- Passes the shutting of a centrifuge lid on to a switch, and lifts the lid's rim when it is unlatched.
- Datum: the lid's seat plane and the centre of the guide slot; x points outward from the machine's axis, z up, mm.
- Guide: slot 3.0 (x) × 6.4 (y), from z 0 down to −6.5. The plunger must not come out upward.
- Lid rim: presses it flush with z 0 from 4.5 above.
- Switch lever: 3.6 wide, on y 0, reaching out to x −0.3. Its free tip is at z −8.9.
- Return spring: outside 5.5, wire 0.5, centred on x −3, y 5.6, 1.3 to 2.9 N. It stands on a circuit board at z −25.4, which has a 3 mm hole there and is 1.6 thick. A steel plate lies at z −35.1.
- Drips reach it. 10,000 a year.

It slides unlubricated in a plastic slot, so acetal is chosen, injection moulded.

The blade is 2.6 × 6 mm, which leaves 0.2 mm a side in the slot, and tapers slightly upward for draft. It stands 4.5 mm above the seat when free.

A toe at its foot, 2.4 mm thick, does three jobs. It stops under the guide, so the plunger is captive. It covers the lever's tip. And it reaches sideways to the spring, which stands clear of the lever.

A peg under the toe centres the spring and runs on through the board's hole. At 2.6 mm in a 3 mm hole it also guides the plunger's lower end, and the gap is too narrow for the 0.5 mm wire to slip in. The tip is pointed to find the hole during blind assembly. Fully pressed, it stays 1.2 mm above the steel plate.

CAD program (build123d, mm):

```python
"""Plunger. x and y are the brief's; z 0 is the underside of the toe, 8.9 below the seat plane when the plunger is free.

seat_z, guide_z, board_z and plunger_z are heights above the bench.
"""

from math import cos, radians, sin
from build123d import *

body_z = 7
seat_z = 46
skin_t = 2
plate_z = body_z + skin_t
standoff_h = 10
board_t, board_z = 1.6, plate_z + standoff_h
lever_z = 10.4
lever_l = 24
lever_t = 0.3
lever_angle = 14
plunger_w = 6
plunger_t = 2.6
plunger_travel = 4.5
guide_z = 39.5
plunger_z = board_z + board_t + lever_z + lever_l * sin(radians(lever_angle)) + lever_t * cos(radians(lever_angle))
peg = (-3, 5.6)
peg_d = 2.6
spring_d, spring_wire, spring_l = 5.5, 0.5, plunger_z - board_z - board_t


def turned(*profile, arc=360, towards=0):
    """A profile of (radius, height) revolved about Z, over an arc that is centred on a bearing."""
    with BuildPart() as ring:
        with BuildSketch(Plane.XZ.rotated((0, 0, towards - arc / 2))):
            with BuildLine():
                Polyline(*profile, close=True)
            make_face()
        revolve(revolution_arc=arc)
    return ring.part


def prism(x, y, z, width, depth, height, draft=1):
    """A block that narrows from its face at z, upward or downward."""
    with BuildPart() as block:
        with BuildSketch(Plane((x, y, z), x_dir=(1, 0, 0), z_dir=(0, 0, height))):
            Rectangle(width, depth)
        extrude(amount=abs(height), taper=draft)
    return block.part


with BuildPart() as plunger:
    add(prism(0, 0, 0, plunger_t, plunger_w, seat_z + plunger_travel - plunger_z, 0.55))
    with Locations((0.5, -plunger_w / 2, 0)):  # toe that stops under the guide and seats the spring
        Box(6.5, 11.6, guide_z - plunger_z, align=(Align.MAX, Align.MIN, Align.MIN))
    with Locations(peg):  # peg that centres the spring, pointed to find its hole in the board
        seat, r = spring_d / 2 - spring_wire - 0.15, peg_d / 2
        add(turned((0, 0), (seat, 0), (seat - 0.1, -2), (r + 0.14, -3), (r, -spring_l - 1), (0.4, -spring_l - 4), (0, -spring_l - 4)))

result = plunger.part
```
